After an overload, a relay's control contact must stay open until someone pushes reset, and must open even if reset is held down. Please design the sliding latch.

The datum is the relay case's deck, on the slide's axis; Z points forward. The trip bar's nose, 4 mm round, points along +Y at X −9, Z 6.5. Its tip rests at Y −1.1, pressed there by 0.7 N. A trip draws it back 2 mm and then lets it go.

Below the deck, a square guide 6.6 mm wide holds a spring, 5.6 mm across, on its floor at Z −20. The spring lifts with 0.3 N at 13 mm length. On the deck, a rib at Y 2.7 can back the latch behind the nose, and another at Y −2.7, from X −5.5 to −3.5, can keep it from turning toward the trip bar. The cover's inner face is at Z 29, its outer face at Z 31.5, with a 4.9 mm hole. The reset button's sprung cap rests at Z 36.5 and presses with 1.6 N.

The latch needs 2 mm of travel each way, and should show a trip. 20,000 a year.

The latch has to block the nose from two positions, popped up or held down, and free it only between them. So a paddle beside the stem carries a gap 4.5 mm high, in which the 4 mm nose normally lies and holds the slide against its spring.

When the nose draws back, it clears the paddle by 0.6 mm. The spring then lifts the slide 2 mm, and the lower jaw stands 2 mm across the nose's way back. If the button is held, the slide sinks 2 mm instead, and the upper jaw covers 1.5 mm of the nose.

The paddle lands on the deck at the lower end of this travel. Two ribs on the stem meet the cover at the upper end. The paddle is 5 mm wide, so the rib behind it takes the nose's push.

The stem's end stands 2.5 mm out of the cover, and 4.5 mm after a trip, which makes it the flag. Glass-filled PBT is moulded to shape, with one mould slide for the gap. A 3 mm bore keeps the foot from being a thick lump.

The model, in CadQuery:

```python
"""Reset slide. The trip bar's nose lies in the gap of its paddle. On a trip it pops up or, if the button is held, sinks: either way it bars the nose's way back.
The origin lies on the slide's axis, 34 mm below the deck."""

import math
import cadquery as cq

WALL = 2.5
DRAFT = 1
SLIDE_DRAFT = 0.5
RELAY_DECK = 34
RELAY_TOP = 65.5
TRIP_X = 38.5
TRIP_Z = RELAY_DECK + 6.5
TRIP_NOSE_D = 4
BUTTON_PITCH = 95
SLIDE_D = 6
SLIDE_FOOT = 27
SLIDE_TOP = 68
SLIDE_POP = 2
SLIDE_OVER = 2
PADDLE_W = 5
PADDLE_GAP = 4.5


def level(z):
    return cq.Workplane("XY", origin=(0, 0, z))


def paddle_gap():
    """The gap in the reset slide's paddle."""
    low = TRIP_Z - TRIP_NOSE_D / 2
    high = low + PADDLE_GAP
    inner, outer = nose + TRIP_NOSE_D, nose - TRIP_NOSE_D
    flare = (inner - outer) * math.tan(math.radians(SLIDE_DRAFT))
    return (
        cq.Workplane("XZ")
        .polyline([(inner, low), (inner, high), (outer, high + flare), (outer, low - flare)])
        .close()
        .extrude(SLIDE_D, both=True)
    )


shoulder, nose = RELAY_TOP - WALL - SLIDE_POP, TRIP_X - BUTTON_PITCH / 2
paddle = RELAY_DECK + SLIDE_OVER, TRIP_Z - TRIP_NOSE_D / 2 + PADDLE_GAP + SLIDE_OVER
paddle_h = paddle[1] - paddle[0]

foot = level(paddle[0]).circle(SLIDE_D / 2).extrude(SLIDE_FOOT - paddle[0], taper=0.5)
barrel = level(paddle[0]).circle(SLIDE_D / 2).extrude(paddle_h, taper=0.5)
blade = (
    level(paddle[0])
    .center((nose - 3) / 2, 0)
    .rect(3 - nose, PADDLE_W)
    .extrude(paddle_h, taper=0.5)
)
stem = level(paddle[1]).circle((SLIDE_D - 1) / 2).extrude(SLIDE_TOP - paddle[1], taper=0.7)
# ribs that stop it under the cover
ribs = level(paddle[0]).slot2D(SLIDE_D + 1, 2, 90).extrude(shoulder - paddle[0], taper=0.5)
bore = level(SLIDE_FOOT).circle(3 / 2).extrude(paddle[0] - SLIDE_FOOT, taper=DRAFT)

result = (
    barrel.union(blade)
    .union(foot)
    .cut(paddle_gap())
    .union(stem)
    .union(ribs)
    .cut(bore)
)
```
